Background: one motor pod of a delivery hexacopter opens downward. It needs a removable cover that keeps spray off the electronics and lets condensation out.

Requirements, with z = 0 on the pod's rim and z pointing out of the pod:
- The rim is 52 mm outside and 49 mm inside.
- A sponge ring, 48.6 to 52 mm across and 1 mm thick, lies on the rim. It seals when squeezed to 0.7 mm.
- Two M3 threaded spacers end at z = −1, at y = ±18.5.
- A lamp lens, 18 mm wide, sits in the pod's wall on the +x side, flush with the rim, and reaches 1.4 mm into the bore.
- The motor's vibration must not loosen the cover, and no thread may depend on the sponge.
- Rain, −20 to 50 °C.
- 200 a year.

With 200 a year and a stepped inside, sintered PA12 gives the whole shape without a tool.

The cap is a 2 mm plate, 52 mm across. Its edge is relieved by 0.7 mm, the height to which the sponge is squeezed. Two 7 mm posts reach down 1 mm onto the spacers. The screws therefore clamp plastic on metal, and the sponge carries none of their load. The plastic creeps, though, and their preload fades, so they go in with medium threadlocker, which keeps the motor's vibration from turning them out.

A spigot of 48.6 mm enters the pod by 2 mm and centres the cap with 0.2 mm of play a side. It is cut away over 19 mm, so it clears the lens.

A single 6 mm hole in the middle lets water out. A small hole would not: in one of 2.5 mm, surface tension can hold 4 × 0.072 / (9810 × 0.0025) = 0.0117 m, or 12 mm of water; less the 2 mm plate and a hanging drop of 1.3 mm, some 8 mm can stand in the pod. The 6 mm hole holds only 4.9 mm, which the plate and a 3 mm drop use up. As the cap hangs level underneath, rain does not fall into it. The outer edge is rounded by 0.8 mm.

The part in build123d (millimetres):

```python
"""Drain cap. For a pod whose cap hangs underneath"""

from itertools import pairwise
from build123d import *

def pair(x, y):
    return [(x, y), (x, -y)]


M3_CLEAR = 3.4
POD_D = 52
POD_BORE = 49
POD_RIM = -12.6
POD_LEDGE = 8
LENS_W = 18
BOARD_T = 1.6
ESC_SCREWS = pair(0, 18.5)
SPACER_H = 18
CAP_T = 2
CAP_GAP = 0.7
DRAIN_D = 6  # in a small hole, surface tension holds the water back
CUT = Mode.SUBTRACT


def rod(d, start, end, at=((0, 0),), axis="z", mode=Mode.ADD):
    """Cylinders along an axis from start to end; at holds their other two coordinates."""
    k = "xyz".index(axis)
    with Locations([(*p[:k], (start + end) / 2, *p[k:]) for p in at]):
        Cylinder(d / 2, abs(end - start), rotation=[(0, 90, 0), (90, 0, 0), (0, 0, 0)][k], mode=mode)


def bore(d, start, end, at=((0, 0),), axis="z"):
    rod(d, start, end, at, axis, CUT)


def block(xs, ys, zs, r=0, mode=Mode.ADD, draft=0):
    """A block between limits, with upright corners of radius r; one number stands for plus and minus. Draft narrows it toward the second height."""
    xs, ys, zs = (v if isinstance(v, tuple) else (-v, v) for v in (xs, ys, zs))
    with BuildSketch(Plane((sum(xs) / 2, sum(ys) / 2, zs[0]), (1, 0, 0), (0, 0, zs[1] - zs[0]))) as plan:
        Rectangle(abs(xs[1] - xs[0]), abs(ys[1] - ys[0]))
        if r:
            fillet(plan.vertices(), r)
    extrude(plan.sketch, abs(zs[1] - zs[0]), taper=draft, mode=mode)


def outline(points, plane=Plane.XY, r=0):
    """A closed sketch through corners of radius r."""
    area = sum(a[0] * b[1] - a[1] * b[0] for a, b in pairwise([*points, points[0]]))
    with BuildSketch(plane) as shape:
        Polygon(*(points if area > 0 else points[::-1]), align=None)
        if r:
            fillet(shape.vertices(), r)
    return shape.sketch


def turned(profile, mode=Mode.ADD):
    """A closed profile of (diameter, z), revolved about Z."""
    revolve(outline([(d / 2, z) for d, z in profile], Plane.XZ), Axis.Z, mode=mode)


def make_pod_cap():
    """z = 0 on the pod's rim, +z outward."""
    seat, spigot = POD_RIM - (POD_LEDGE - BOARD_T - SPACER_H), POD_BORE - 0.4
    with BuildPart() as cap:
        turned([(0, CAP_T), (POD_D, CAP_T), (POD_D, CAP_GAP), (spigot, CAP_GAP), (spigot, -1.5), (spigot - 0.8, -2), (spigot - 3, -2), (spigot - 3, 0), (0, 0)])
        fillet(cap.edges().filter_by(GeomType.CIRCLE).sort_by(Axis.Z)[-1], 0.8)
        block((POD_D / 4, POD_D), LENS_W / 2 + 0.5, (-3, 0), mode=CUT)
        rod(7, seat, 0, ESC_SCREWS)
        bore(M3_CLEAR, seat, CAP_T, ESC_SCREWS)
    return cap.part


with BuildPart() as cap:
    add(make_pod_cap())
    bore(DRAIN_D, 0, CAP_T)

result = cap.part
```
